This part seals a screw cap against the rim of a sample tube and brings the cap to a firm stop. Take the rim as datum.

With the cap tight, the cap's roof is 0.9 mm above the rim. The space between is bounded inside by a round lip of 8.5 mm diameter and outside by a 10.3 mm wall that runs 0.4 mm past the rim. The rim's flat face lies between 8.7 and 9.8 mm diameter.

The part is fitted over the lip's free end, which is 7.8 mm across, and must stay on the lip without glue whenever the cap is off. Tightening presses it with up to 90 N. It holds 95 kPa, and sees 121 °C in an autoclave. Below −60 °C another seal takes over. The cap is translucent, and a camera must see that the part is there. Quantity: 20 million a year.

A plain washer does all of this: 8 mm bore, 9.5 mm outside, 1.1 mm thick. Silicone stands the autoclave and stays elastic down to about −60 °C. It is pigmented dark red to show through the cap.

The bore passes the 7.8 mm nose freely, then stretches by 0.5 mm on the lip, which holds it. Stretched, the washer is about 10.0 mm across and 1.07 mm thick, so it covers the whole flat of the rim and is squeezed 16% at 0.9 mm.

Its volume is 22.7 mm³ in a space of about 23.9 mm³. At 95% full, the rubber soon has nowhere to go, and that makes the firm stop. A hardness of 70 Shore A suits this double duty.

The section is only 0.75 mm wide, too narrow to cut cleanly with a steel-rule die, so the washer is pressed and cured in a many-cavity mould. The parting line belongs at an edge, off the sealing face.

The model, in build123d:

```python
"""Seal ring."""

from build123d import *

RING_H = 1.1
RING_ID, RING_OD = 8, 9.5  # stretched on the lip, it all but fills the channel

with BuildPart() as ring:
    with BuildSketch():
        Circle(RING_OD / 2)
        Circle(RING_ID / 2, mode=Mode.SUBTRACT)
    extrude(amount=RING_H)

result = ring.part
```
